The motor of a pusher drone hangs in the round tail of a foam body. This part carries it and passes its forces into the foam.

Datum: the motor's axis at this part's front face.

- The foam tail is moulded in two halves, of EPO bead foam of 40 g a litre, joined on a level plane through the axis. The motor bay in it has a radius of 32 mm. Above and below, the outer skin lies at radius 45; to the left and right the foam runs out much further. The foam can be grooved to suit.
- The motor's mounting plate is held by four M3 screws at radius 26, on the diagonals. They are driven from behind, when the front is out of reach.
- Three motor leads, 11.5 mm wide side by side, pass 24 mm below the axis.
- Cooling air must flow through to the motor.
- The motor's hub stands 2 mm proud at the centre, inside a plate 3 mm thick.
- Loads: 25 N thrust forward, 0.62 N m torque, and 27 N acting 40 mm behind in a hard landing.
- Quantity: 1,000 a year.

Foam needs its load spread, and the screws need something hard to pull on. Plywood, 4 mm thick, does both: it glues well to foam and lets pronged tee nuts bite into its front face, so nobody has to hold a nut inside the closed tail. Laser cutting makes all its openings without a tool.

The disc is 70 mm across, so its rim sits 3 mm deep in a groove round the bay. Thrust presses it on a ring of π x (35² - 32²) = 630 mm², or 0.04 MPa. Two tabs, 12 mm wide and 5 mm long, set its angle. They can't take the motor's torque alone: 0.62 N m at a radius of 37.5 mm puts 8.3 N on each, or 0.41 MPa on a flank of 5 x 4 mm, and this foam crushes at 0.2 to 0.3 MPa. So the disc must be glued into its groove, where the torque shears the rim's 880 mm² at only 0.02 MPa. The tabs lie level, where the foam is widest and the two halves meet, so the disc is simply laid into the glue and trapped.

Four 4.2 mm holes at radius 26 take the tee nuts. Between them four slots of 18 x 10 mm, centred at radius 24, give about 630 mm² for air, and the lowest also passes the leads. There is a 12 mm hole at the centre.

The model, in FreeCAD:

```python
"""Firewall. Its front face lies on z = 0; z runs aft along the motor's axis and x points up, so the tabs, along y, lie level."""

import math

import FreeCAD as App
import Part
from FreeCAD import Vector

FIREWALL_T = 4
FIREWALL_D = 70
TEE_NUT_D = 4.2
CROSS_R = 26
PHASE_DROP = 24


def arc(a, b, c):
    return Part.Arc(Vector(*a), Vector(*b), Vector(*c)).toShape()


def line(a, b):
    return Part.LineSegment(Vector(*a), Vector(*b)).toShape()


def firewall_outline(play=0.0):
    r = FIREWALL_D / 2 + play
    x = 6 + play  # tabs set its angle; the glue takes the motor's torque
    y = FIREWALL_D / 2 + 5 + play
    root = math.sqrt(r**2 - x**2)
    c = 2  # tab corner radius
    m = c * (1 - math.sqrt(0.5))
    return Part.Face(Part.Wire([
        arc((x, -root), (r, 0), (x, root)),
        line((x, root), (x, y - c)),
        arc((x, y - c), (x - m, y - m), (x - c, y)),
        line((x - c, y), (-x + c, y)),
        arc((-x + c, y), (-x + m, y - m), (-x, y - c)),
        line((-x, y - c), (-x, root)),
        arc((-x, root), (-r, 0), (-x, -root)),
        line((-x, -root), (-x, -y + c)),
        arc((-x, -y + c), (-x + m, -y + m), (-x + c, -y)),
        line((-x + c, -y), (x - c, -y)),
        arc((x - c, -y), (x - m, -y + m), (x, -y + c)),
        line((x, -y + c), (x, -root)),
    ]))


part = firewall_outline().extrude(Vector(0, 0, FIREWALL_T))

holes = [Part.makeCylinder(6, FIREWALL_T + 2, Vector(0, 0, -1))]

for i in range(4):
    angle = math.radians(45 + 90 * i)
    holes.append(Part.makeCylinder(
        TEE_NUT_D / 2,
        FIREWALL_T + 2,
        Vector(CROSS_R * math.cos(angle), CROSS_R * math.sin(angle), -1),
    ))

# cooling air, and the phase leads
x0, x1 = PHASE_DROP - 5, PHASE_DROP + 5
slot = Part.Face(Part.Wire([
    line((x1, -4, -1), (x1, 4, -1)),
    arc((x1, 4, -1), (PHASE_DROP, 9, -1), (x0, 4, -1)),
    line((x0, 4, -1), (x0, -4, -1)),
    arc((x0, -4, -1), (PHASE_DROP, -9, -1), (x1, -4, -1)),
])).extrude(Vector(0, 0, FIREWALL_T + 2))
for i in range(4):
    holes.append(slot.rotated(Vector(0, 0, 0), Vector(0, 0, 1), 90 * i))

result = part.cut(holes)
Part.show(result)
```
